Low microplates lie out of reach of our heat sealer's platen, which gives its full force only from 10.5 mm above the nest's floor. We want a loose piece that the user drops into the nest to raise plates from 5 mm high. It should also carry unskirted PCR plates, whose 96 tubes of 0.2 ml stand 8 × 12 at 9 mm pitch. Each tube is to be centred and borne on its cone, where that is 5.5 mm across.

The nest's pocket is 86.2 × 128.4 mm and 14 mm deep, with a flat floor and a 1.5 mm chamfer at the mouth. Its long walls are cut down to 3 mm above the floor over their middle 80 mm, so that fingers or a gripper can reach in. It is made for the standard plate outline of 85.48 × 127.76 mm. A raised plate must still be located by the pocket.

The platen presses with up to 260 N at 180 °C for some seconds. The piece is handled daily and wiped with 70% ethanol. One goes with each machine, 300 a year.

A flat block does both jobs. It has the standard plate outline, 85.48 × 127.76 mm, so it drops into the pocket with just over 0.3 mm of play on each side.

I made it 10 mm thick. A 5 mm plate then stands 15 mm above the floor, 4.5 mm above the lowest height at which the platen gives its full force. Outside the openings in its long walls, the pocket still rises 4 mm above the adapter, 2.5 of it straight wall, and centres the plate. In the openings, the upper 7 mm of the adapter's edge is free to lift it by.

The 96 through holes are 5.5 mm wide at 9 mm pitch, so each cone seats on a rim. Each tube bears 260 / 96 = 2.7 N, and 3.5 mm of metal remains between holes.

It is laser-cut from aluminium 6061-T6, and the holes are drilled, which gives the cones round seats. Aluminium stays flat under the warm plate, where many plastics would soften. Tumbling takes off the sharp edges, and anodising gives a hard surface that stands wiping.

The model, in FreeCAD:

```python
"""Adapter."""

import FreeCAD as App
import Part
from FreeCAD import Vector

SBS_L = 127.76
SBS_W = 85.48
WELLS, WELL_PITCH, TUBE_HOLE = (8, 12), 9, 5.5  # wells 96; the cone of a 0.2 ml PCR tube seats in the hole
ADAPTER_T = 10


def slab(w, h, t, r):
    """A rectangle with corners of radius r, extruded up from z = 0."""
    box = Part.makeBox(w, h, t, Vector(-w / 2, -h / 2, 0))
    return box.makeFillet(r, [e for e in box.Edges if e.BoundBox.ZLength > t / 2])


def holes(d, points):
    """Through holes along z."""
    return [Part.makeCylinder(d / 2, 500, Vector(x, y, -250)) for x, y in points]


nx, ny = WELLS
wells = [
    ((i - (nx - 1) / 2) * WELL_PITCH, (j - (ny - 1) / 2) * WELL_PITCH)
    for i in range(nx)
    for j in range(ny)
]

adapter = slab(SBS_W, SBS_L, ADAPTER_T, 3)
adapter = adapter.cut(Part.makeCompound(holes(TUBE_HOLE, wells)))

result = adapter
Part.show(result)
```
